This part holds one motor and one rotor shaft of a small quadcopter at a running distance of 11.55 mm, 200,000 a year; heights are from the airframe's joint, on the rotor's axis. The warm motor, 8.5 x 20 mm, stands inboard with its face at -6.2 mm and leads at the top, and two 5 x 2 mm bushes start at -5.3 and 8.7 mm, below a turning 6.2 mm collar at 13.5 mm; a gear wheel of 10.1 mm radius turns below -7.5 mm. The lower shell offers a 10.75 mm socket round the motor with its floor at -5.1 mm, which has an 8.9 mm recess down to -6.5 mm under the motor and is open within 10.6 mm of the rotor's axis, and 1.35 mm slots at 0 and ±90 degrees, 11.6 mm out, floor -0.9 mm; the upper shell has a keyhole, 11.0 mm round the motor and 9.6 mm round the shaft with a 6 mm slot between them, and presses at 2 mm on three points 8.3 mm out (0, ±121 degrees), where 1.4 mm screws enter; rotor load is 0.52 N lift and 7 mN m.

Gear centres matter most here, so one piece holds both seats. I mould it in PA6, which stands the motor's warmth and gives a little under a press fit. Motor and upper bush are cored from the same mould half.

The seats are moulded 11.45 mm apart, because I expect pressing in the motor and bushes to spread them by 0.1 mm; the first pressed drives must confirm that. The motor's bore is 8.36 mm at its foot. Above that it widens for draft, and three straight lands, which widen to 2 mm at the mouth, keep the grip. A 0.8 mm toe on the rotor's side stops the motor, and a slit opposite lets its leads out.

The bushes sit in 4.86 mm bores at the ends of a tower, 14 mm apart between centres, to hold the shaft upright. A 7.2 mm cup clears the turning collar.

Three ribbed feet drop into the shell's slots and stop the part from tilting. Three posts take the upper shell's pressure and the screws.

The model, in CadQuery:

```python
"""Carrier. Motor sleeve and shaft tower in one, about the rotor's axis."""

import math
import cadquery as cq

DRAFT, FINE_DRAFT = 1.0, 0.6  # degrees: on toe, slit, cup and the way between the bushes; on outer walls, ribs and the motor's bore
PILOT_D = 1.1
BOSS_D = 3.4
MODULE, PINION_TEETH, GEAR_TEETH = 0.3, 11, 66
CENTRES = MODULE * (PINION_TEETH + GEAR_TEETH) / 2
SEAT_SPREAD = 0.1  # the carrier's seats move apart by this as motor and bushes are pressed in
MOULDED_CENTRES = CENTRES - SEAT_SPREAD
MOTOR_D = 8.5
MOTOR_FACE = -6.2
BUSH_D, BUSH_L = 5, 2  # ISO 2795 bush
LOWER_BUSH, UPPER_BUSH = -5.3, 8.7
CARRIER_BOTTOM, CARRIER_PARTING, SLEEVE_TOP, SLEEVE_D = -5.1, 2, 7.9, 10.7
TOWER_D, TOWER_TOP, TOWER_CUP_D = 9.2, 14.2, 7.2
TUBE_D, RIB, SEAT_LAND = 7, 1.15, 2.4
TOE_X = -9
TOE_T = 0.8
FOOT_ANGLES, FOOT_R, FOOT_SEAT, FOOT_TOP = (0, 90, -90), 11.45, -0.9, 0.6  # the carrier's feet in the lower shell's slots
POST_R, POST_ANGLES, POST_LOW = 8.3, (0, 121, -121), -1.8  # the 1.4 mm screws go into these
POSTS = [(POST_R * math.cos(math.radians(a)), POST_R * math.sin(math.radians(a))) for a in POST_ANGLES]
SEAT_PRESS = 0.14


def tan(degrees):
    return math.tan(math.radians(degrees))


def post(d, z0, z1, at=(0, 0), draft=DRAFT):
    """A round boss or pin of diameter d at z0, which narrows toward z1; a negative draft widens it."""
    if not draft:
        return cq.Workplane("XY", origin=(*at, z0)).circle(d / 2).extrude(z1 - z0)
    height = abs(z1 - z0)
    direction = cq.Vector(0, 0, 1 if z1 > z0 else -1)
    return cq.Workplane(obj=cq.Solid.makeCone(d / 2, d / 2 - height * tan(draft), height, cq.Vector(*at, z0), direction))


def block(x0, x1, y0, y1, z0, z1, draft=0):
    """A rib or pocket of these sizes at z0, which narrows toward z1; a negative draft widens it."""
    length, width, less = abs(x1 - x0), abs(y1 - y0), abs(z1 - z0) * tan(draft)
    base = cq.Workplane("XY", origin=((x0 + x1) / 2, (y0 + y1) / 2, z0)).rect(length, width)
    if not draft:
        return base.extrude(z1 - z0)
    return base.workplane(offset=z1 - z0).rect(length - 2 * less, width - 2 * less).loft(ruled=True)


def turned(body, angle):
    """The body turned about the rotor's axis."""
    return body.rotate((0, 0, 0), (0, 0, 1), angle)


def over_foot():
    """The room over the end of a carrier's foot, which slopes down under the upper shell's rim."""
    corners = [(POST_R + BOSS_D / 2 + 0.2, CARRIER_PARTING), (FOOT_R, FOOT_TOP), (FOOT_R + 2, FOOT_TOP), (FOOT_R + 2, CARRIER_PARTING)]
    return cq.Workplane("XZ").polyline(corners).close().extrude(2, both=True)


def motor_seat():
    """The motor's bore: tight all round at its foot, and on three straight lands from there to its mouth."""
    seat = post(MOTOR_D - SEAT_PRESS, MOTOR_FACE, SLEEVE_TOP, draft=-FINE_DRAFT)
    land = block((MOTOR_D - SEAT_PRESS) / 2 + 0.02, MOTOR_D, -SEAT_LAND / 2, SEAT_LAND / 2, MOTOR_FACE, SLEEVE_TOP)
    for angle in (0, 120, -120):
        seat = seat.cut(turned(land, angle))
    return seat.translate((-MOULDED_CENTRES, 0, 0))


motor, mid = (-MOULDED_CENTRES, 0), CARRIER_PARTING
carrier = post(TUBE_D + 0.15, mid, CARRIER_BOTTOM, draft=FINE_DRAFT).union(post(TOWER_D + 0.1, mid, TOWER_TOP, draft=FINE_DRAFT))
for z in (CARRIER_BOTTOM, SLEEVE_TOP):
    carrier = carrier.union(post(SLEEVE_D, mid, z, motor, FINE_DRAFT))

# Lead-ins for the upper shell's keyhole
for at, top, d in (((0, 0), TOWER_TOP, TOWER_D), (motor, SLEEVE_TOP, SLEEVE_D)):
    carrier = carrier.cut(post(d + 0.4, top - 1, top, at, 0).cut(post(d + 0.2, top - 1, top, at, 28)))

for z in (CARRIER_BOTTOM, SLEEVE_TOP - 1):
    carrier = carrier.union(block(-MOULDED_CENTRES + 4.6, -3, -0.7, 0.7, mid, z, FINE_DRAFT))
for angle in POST_ANGLES:
    carrier = carrier.union(turned(post(BOSS_D + 0.1, mid, POST_LOW, (POST_R, 0), FINE_DRAFT), angle))
    carrier = carrier.union(turned(block(3, POST_R, -RIB / 2, RIB / 2, mid, POST_LOW, FINE_DRAFT), angle))
for angle in FOOT_ANGLES:
    carrier = carrier.union(turned(block(3, FOOT_R, -RIB / 2, RIB / 2, mid, FOOT_SEAT, FINE_DRAFT), angle))
for angle in FOOT_ANGLES:
    carrier = carrier.cut(turned(over_foot(), angle))

# Motor seat with its lead-in, a toe that the can stops on, and a slit for the leads
toe = post(SLEEVE_D - 0.3, CARRIER_BOTTOM, MOTOR_FACE - TOE_T, motor).intersect(block(TOE_X, 0, -6, 6, 0, -10))
carrier = (
    carrier.union(toe)
    .cut(motor_seat())
    .cut(post(MOTOR_D + 0.3, SLEEVE_TOP, SLEEVE_TOP - 0.6, motor, 25))
    .cut(block(-MOULDED_CENTRES - 7, -MOULDED_CENTRES, -1.3, 1.3, mid, SLEEVE_TOP + 1, -DRAFT))
)

# Bush seats, the way between them and the cup round the turning collar
carrier = (
    carrier.cut(post(BUSH_D - SEAT_PRESS, CARRIER_BOTTOM, LOWER_BUSH + BUSH_L, draft=0))
    .cut(post(BUSH_D - SEAT_PRESS, UPPER_BUSH, TOWER_TOP, draft=0))
    .cut(post(BUSH_D - 0.6, mid, LOWER_BUSH + BUSH_L, draft=-DRAFT))
    .cut(post(BUSH_D - 0.6, mid, UPPER_BUSH, draft=-DRAFT))
    .cut(post(TOWER_CUP_D, TOWER_TOP, UPPER_BUSH + BUSH_L - 0.2))
)
pilots = cq.Workplane("XY", origin=(0, 0, mid)).pushPoints(POSTS).circle(PILOT_D / 2).extrude(POST_LOW - mid)
carrier = carrier.cut(pilots)

result = carrier
```
